This frame stands across a drone boom between an equipment tray and a deck, and keeps the skin in shape under 150 N of thrust from a motor further along. Origin on the boom's axis, x across, z up.

The skin is an oval, 126 × 152 mm outside (power 2.5) and 1 mm thick, with 0.2 mm for glue. Aluminium bars run through along the skin: 8 × 1.5 mm at each side, centred on z = 0, and 8 × 3 at the keel.

Tray and deck are 3 mm thick, centred on z = −3.5. The tray's tabs are 14 mm wide at x = ±14 and enter from one face. The deck's are 12 mm wide at x = ±33 and enter from the other, up to 3 mm deep.

Two power leads of 8 mm cross from below the tray to above it near here, and nine thinner ones pass too, so both halves must be open. Damp air. Four in a product, 240 a year.

Birch plywood, 3 mm thick, is light, glues well and matches the depth of the tabs. The laser cuts outline and slots together, which is what makes the skeleton locate itself. Paint seals it, except where it is glued.

The leads want an open frame, so I keep only a rim and one bar. The rim is 8.8 mm wide. The keel bar's notch takes 3 mm of it and leaves 5.8; the side notches take less than 2.

The cross bar carries the four slots. It is 13 mm deep and centred on them, so 4.8 mm of wood remains above and below each. The slots have 0.4 mm of play for glue. Because tray and deck tabs sit at different places across the boom, they never meet inside the frame, and at least 5.6 mm stays between neighbouring slots.

The windows' corners at the bar have a radius of 8 mm, which keeps cracks from starting there.

CAD program (FreeCAD, mm):

```python
"""Ring frame. At the wing's end of each tray: a rim and one bar, so that the harness passes above and below it.
Drawn lying flat: the brief's z is y here, and the thickness runs along z, which is the boom's length."""

import math
import FreeCAD as App
import Part
from FreeCAD import Vector

HALF_WIDTH, HALF_HEIGHT, FULLNESS = 63, 76, 2.5  # the section is a full oval
NOSE_LENGTH, NOSE_PLAN, NOSE_SIDE = 300, 2.75, 3.4  # powers of the nose's outline in plan and from the side
TAPER_START, TAPER_END, TAPER_EASE = 1540, 2172, 150
TAIL_HALF_WIDTH, TAIL_KEEL = 12, 26
SKIN = 1.0
GLUE = 0.1
LINING = SKIN + GLUE  # from the outside to an open lining, which gives to the skin
BOND = 0.2  # the glue line round a rigid piece, which takes up the scatter of forming and sintering
FRAMING = SKIN + BOND
SEAM_GAP = 0.5
BED = 0.15  # a side: the glue line in a printed or laser-cut hole
FRONT_MOTOR, REAR_MOTOR = 303, 1470
THIN_PLY = 3
SPAR = 4
MOTOR_BAY, TRAY_LENGTH = 104, 294
DECK_Z, DECK = -2, 3  # top face and thickness of motor plates, trays and decks
PLATE_TAB, TRAY_TAB, TAB_PLAY = (33, 12), (14, 14), 0.4  # x and width
FRAME_RIM = 10
FRAME_BAR = 13
SPAR_Y = 2078
TRAY_OFFSET = MOTOR_BAY / 2 + THIN_PLY + TRAY_LENGTH / 2  # from a motor to the middle of its tray
NOSE_FRAME = FRONT_MOTOR - MOTOR_BAY / 2 - THIN_PLY
FRAME_FRONTS = [FRONT_MOTOR + MOTOR_BAY / 2, FRONT_MOTOR + TRAY_OFFSET + TRAY_LENGTH / 2,
                REAR_MOTOR - TRAY_OFFSET - TRAY_LENGTH / 2 - THIN_PLY, REAR_MOTOR - MOTOR_BAY / 2 - THIN_PLY, REAR_MOTOR + MOTOR_BAY / 2]
BAYS_END = FRAME_FRONTS[-1] + THIN_PLY  # behind the last opening the tail is a closed tube, and needs no side longerons
LONGERONS = {"Side": (8, 1.5, NOSE_FRAME, BAYS_END, (90, -90)), "Keel": (8, 3, NOSE_FRAME, SPAR_Y + SPAR, (180,)), "Spine": (12, 1, BAYS_END + SEAM_GAP, SPAR_Y + SPAR, (0,))}


def boom_size(y):
    """Half width, crown and keel of the boom's outside at station y."""
    if y < NOSE_LENGTH:
        rest = 1 - y / NOSE_LENGTH
        height = HALF_HEIGHT * math.sqrt(1 - rest ** NOSE_SIDE)
        return HALF_WIDTH * math.sqrt(1 - rest ** NOSE_PLAN), height, height
    run = lambda at: math.hypot(max(at - TAPER_START, 0), TAPER_EASE) - TAPER_EASE
    share = run(y) / run(TAPER_END)
    return HALF_WIDTH - (HALF_WIDTH - TAIL_HALF_WIDTH) * share, HALF_HEIGHT, HALF_HEIGHT - (HALF_HEIGHT - TAIL_KEEL) * share


def oval(half, crown, keel, seam, count=32):
    """A closed curve that starts and ends at the angle seam."""
    points = []
    for k in range(count):
        turn = math.radians(225 + 360 * k / count)
        c, s = math.cos(turn), math.sin(turn)
        reach = (abs(c) ** FULLNESS + abs(s) ** FULLNESS) ** (-1 / FULLNESS)
        points.append(Vector(half * c * reach, (crown if s > 0 else keel) * s * reach, 0))
    curve = Part.BSplineCurve()
    curve.interpolate(Points=points, PeriodicFlag=True, Parameters=[float(k) for k in range(count + 1)])
    curve.setOrigin((seam - 225) % 360 * count // 360 + 1)
    return curve


def boom_section(y, inset, seam):
    return oval(*(size - inset for size in boom_size(y)), seam)


def belly_window(y, top, radius=8):
    """The lightening hole of a frame: its own outline less the rim, up to a level."""
    curve = boom_section(y, FRAME_RIM, 90)
    ends, corners, arcs = [], [], []
    for side in (-1, 1):
        # the corner's centre lies one radius below the level and one radius inside the outline
        low, high = 0.0, boom_size(y)[0] - FRAME_RIM - radius
        for _ in range(60):
            middle = (low + high) / 2
            centre = Vector(side * middle, top - radius, 0)
            end = curve.parameter(centre)
            if (curve.value(end) - centre).Length > radius:
                low = middle
            else:
                high = middle
        touch = curve.value(end)
        corner = Vector(centre.x, top, 0)
        bisector = (touch - centre) + (corner - centre)
        halfway = centre + bisector * (radius / bisector.Length)
        ends.append(end)
        corners.append(corner)
        arcs.append(Part.Arc(touch, halfway, corner).toShape())
    belly = curve.toShape(ends[0], ends[1])
    level = Part.LineSegment(corners[1], corners[0]).toShape()
    outline = Part.Wire([belly, arcs[1], level, arcs[0]])
    return Part.Face(outline).extrude(Vector(0, 0, THIN_PLY))


def longeron_face(name, y):
    """How far from the boom's axis a longeron's outer face lies at station y. Those on the sides are bedded deeper, so that they run straight into the nose's taper."""
    half, crown, keel = (size - LINING for size in boom_size(max(y, NOSE_LENGTH)))
    reach, across = {"Side": (half - BED, keel), "Keel": (keel, half), "Spine": (crown, half)}[name]
    return reach * (1 - (LONGERONS[name][0] / 2 / across) ** FULLNESS) ** (1 / FULLNESS)


def longeron_notches(y, thick):
    """The notches of a frame whose front is at y."""
    notches = []
    for name, (width, depth, start, end, turns) in LONGERONS.items():
        outer = longeron_face(name, y) + 5
        inner = min(longeron_face(name, y + thick) - depth - GLUE, outer - THIN_PLY)
        if start <= y < end:
            across = width + TAB_PLAY
            notch = Part.makeBox(across, outer - inner, thick, Vector(-across / 2, inner, 0))
            notches += [notch.rotated(Vector(0, 0, 0), Vector(0, 0, 1), turn) for turn in turns]
    return notches


def tab_slots(*tabs):
    slots = []
    for x, width in tabs:
        length, height = width + TAB_PLAY, DECK + TAB_PLAY
        for s in (1, -1):
            slots.append(Part.makeBox(length, height, THIN_PLY, Vector(s * x - length / 2, DECK_Z - DECK / 2 - height / 2, 0)))
    return slots


y = FRAME_FRONTS[1]
outline = Part.Wire([boom_section(y, FRAMING, 270).toShape()])  # the seam falls in the keel's notch
part = Part.Face(outline).extrude(Vector(0, 0, THIN_PLY))
lower = belly_window(y, DECK_Z - (DECK + FRAME_BAR) / 2)
upper = belly_window(y, (DECK - FRAME_BAR) / 2 - DECK_Z).rotated(Vector(0, 0, 0), Vector(0, 0, 1), 180)
part = part.cut([lower, upper] + tab_slots(PLATE_TAB, TRAY_TAB) + longeron_notches(y, THIN_PLY))

result = part
Part.show(result)
```
